The main circuit board of a robot lies in an open-topped metal tray inside a damp hull. Close the tray so that drips and splashes stay out, and so that the board can still be reached.

From the tray's centre:
- The tray is 190 × 190 mm outside, with 3 mm walls and a level rim.
- Its front wall touches the hull, so nothing may stand out beyond 95 mm at the front. The other three sides are free by at least 5 mm, except along the first 6 mm of the left side behind the hull's front: there a camera's flange stands 96 mm from the centre and reaches 3.4 mm above the rim, its corners rounded to 4 mm.
- Four posts with M4 threads end 2 mm above the rim, at 67 mm ahead and 78 mm behind, 78 mm to each side.
- A sponge gasket, 3 mm thick when free, lies on the rim and is to be squeezed to 2 mm.
- M4 × 8 button screws are used. No load but the gasket's.
- Make 20 a year.

The posts already stand at the right height: a flat plate screwed down onto them stops 2 mm above the rim and squeezes the gasket by a third, however hard the screws are turned. So the lid needs no folds, just a laser-cut sheet with four 4.5 mm holes.

It is 3 mm 5052. The screws stand 17 mm or more inside the rim and about 150 mm apart, and a thin sheet would bow up between them and let the gasket go slack. Aluminium needs no paint here.

The plate is 193 × 191 mm and set 2 mm back from the tray's centre. Its front edge stops 0.5 mm short of the hull. At the rear it overhangs by 3.5 mm, which gives a grip for lifting it off, and at the sides by 0.5 mm, which passes the rounded corner of the camera's flange with over 1 mm to spare. Corners are rounded to 2 mm and the edges deburred.

The part in build123d (millimetres):

```python
"""Tray lid."""

from build123d import *

def point(frame, x=0, y=0, z=0):
    return (frame * Pos(x, y, z)).position


CLEAR = {3: 3.4, 4: 4.5, 5: 5.5, 6: 6.6, 8: 9, 10: 11}  # ISO 273 medium holes
HULL_NOSE = 470
PAN_T = 4
COVER_T = 3
TRAY_X = 276
TRAY_Z = 130
TRAY_W = 190
SHORT_POST = 10
MAIN_HOLES = [(x, y) for x in (-70, 75) for y in (-78, 78)] + [(0, 0)]
MAIN = Pos(368, 0, TRAY_Z + COVER_T + SHORT_POST) * Rot(0, 0, 180)
TRAY_L = HULL_NOSE - PAN_T - TRAY_X
TRAY = Pos(TRAY_X + TRAY_L / 2, 0, TRAY_Z)
TRAY_POSTS = [(p.X, p.Y) for p in (point(TRAY.inverse() * MAIN, *hole) for hole in MAIN_HOLES)]
SHELF_RIM = 2


def tray_top():
    with BuildSketch(mode=Mode.PRIVATE) as face:
        with Locations((-SHELF_RIM, 0)):
            RectangleRounded(TRAY_L + 2 * SHELF_RIM - 1, TRAY_W + 1, 2)
    return face.sketch


with BuildPart() as lid:
    extrude(tray_top(), COVER_T)
    with Locations(*TRAY_POSTS[:4]):
        Hole(CLEAR[4] / 2)

result = lid.part
```
